- The insulating shaft of a three-pole, 240 V, 30 A busway switch. It swings three copper blades through 50°.
- Datum: its axis and the middle blade.
- Blades: 2 × 12 mm copper at a 38 mm pitch, all pointing one way. They start 6 mm behind the axis, end 64 mm beyond it, and have a 6 mm hole on the axis.
- Drive end: a steel piece with a knurled 14 mm shank, set 22 mm deep from a shoulder 73.6 mm from the middle. Next to the shoulder the shank has a groove, 2 mm wide with an 11 mm root. It touches earthed metal.
- Bearings: 18.3 mm holes in two 2 mm steel webs, whose inner faces are 74 mm from the middle. The steel piece runs in one; the rotor itself runs in the other.
- Torque: 7 Nm, when the hand frees a stuck blade.
- Room: 13 mm radius behind the axis.
- Heat and arcs nearby; dry indoors. 3,000 a year.

Live blades and an earthed drive end must turn as one piece and stay insulated from each other. BMC, a glass-filled polyester, does this and stays stiff when warm. It is compression moulded round the blades and the steel end, with the mould parted through the axis.

The barrel is 18 mm thick. With 7 Nm it sees 7,000/1,145 mm³ = 6.1 MPa in torsion.

Each blade sits in a hub of 25 mm diameter, which supports it farther out than the barrel would. Resin also fills the blade's hole and keys it in place.

Toward the drive end the barrel grows to 24 mm. This puts 5 mm of resin round the knurled shank, where 18 mm would leave only 2 mm. Between the shank's tip and the nearest blade lie 12.6 mm of resin.

At the other end an 18 mm journal is moulded on, behind a 24 mm collar. The end faces leave 0.4 mm to each web.

The model, in OpenSCAD:

```openscad
// Rotor.

$fn = 96;

PLATE = 2;
SHAFT = 18;
POLE = 38;
POLES = [POLE, 0, -POLE];
FRAME_X = 74;
ROTOR_X = FRAME_X - 0.4;
COLLAR = 24;
SHANK = [14, 22];        // diameter, length
SHANK_GROOVE = [11, 2];  // root diameter, width

r = SHAFT / 2;
collar = COLLAR / 2;
eps = 0.01;

module blade() {
    rotate([90, 0, 90])
        linear_extrude(PLATE, center = true)
            difference() {
                translate([0, 29]) offset(r = 3) square([12 - 2 * 3, 70 - 2 * 3], center = true);
                circle(d = 6);  // the rotor's resin keys through it
            }
}

// The steel drive end's grooved shank, moulded into the rotor.
module rotor_end_shank() {
    length = SHANK[1];
    width = SHANK_GROOVE[1];
    translate([0, 0, -length]) cylinder(d = SHANK[0], h = length - width);
    translate([0, 0, -width - eps]) cylinder(d = SHANK_GROOVE[0], h = width + 2 * eps);
}

module rotor_inserts() {
    left(-ROTOR_X, 0, 0) rotor_end_shank();
    for (x = POLES) translate([x, 0, 0]) blade();
}

module left(x, y, z) {
    translate([x, y, z]) rotate([0, -90, 0]) children();
}

// Half section of a pole: radius, then position along the shaft.
module pole_profile(width = 15, height = 12.5, angle = 80) {
    top = width / 2 - height / tan(angle);
    polygon([[0, -width / 2], [height, -top], [height, top], [0, width / 2]]);
}

module rotor_body() {
    rotate([0, 90, 0])
        rotate_extrude() {
            polygon([
                [0, -ROTOR_X], [0, FRAME_X + 5], [r, FRAME_X + 4.8], [r, ROTOR_X], [collar, ROTOR_X - 0.1],
                [collar, ROTOR_X - 5], [r, ROTOR_X - 6], [r, -POLE], [collar, -POLE], [collar, 0.1 - ROTOR_X],
                [r, -ROTOR_X]
            ]);
            for (x = POLES) translate([0, x]) pole_profile();
        }
}

difference() {
    rotor_body();
    rotor_inserts();
}
```
